- Keeps the coils of a torsion spring off the shaft of a satellite's folding hinge.
- Shaft: 5.94 mm, titanium.
- Spring: ten coils of 1.3 mm wire, 16.7 mm inside with the hinge open. Folding winds it by another half turn.
- It sits between two aluminium lugs whose faces are 22 mm apart.
- The hinge is folded by hand for tests, then opens once in orbit through 180°. The coils may rub, but mustn't bind.
- Vacuum, -40 to 70 °C. No oil can be added later.
- 120 a year.

Winding ten coils by half a turn shrinks their mean diameter from 18 to 17.1 mm, which leaves 15.8 mm inside. An outside of 14.5 mm keeps about 0.7 mm free all round in the folded state, and still stops a coil from reaching the shaft.

PTFE slides dry in vacuum, so it needs no grease. It grows a lot with heat, though: 21.6 mm gains about 0.13 mm from 20 to 70 °C. With 0.2 mm free at each end it never wedges between the lugs. The bore is 6.2 mm and still clears the shaft at -40 °C.

The load is only the rubbing of the coils, so a plain tube does. It's turned from rod and parted off.

The part in FreeCAD (millimetres):

```python
"""Fold sleeve. Keeps the spring's coils off the shaft"""

import FreeCAD as App
import Part
from FreeCAD import Vector

SHAFT_D = 6
SLEEVE_D = 14.5
FOLD_INNER = 11


def peg(d, zs):
    """Upright cylinder between two z."""
    return Part.makeCylinder(d / 2, abs(zs[1] - zs[0]), Vector(0, 0, min(zs)))


inside = SHAFT_D + 0.2
outside = SLEEVE_D
zs = (0.2 - FOLD_INNER, FOLD_INNER - 0.2)

result = peg(outside, zs).cut(peg(inside, zs))
Part.show(result)
```
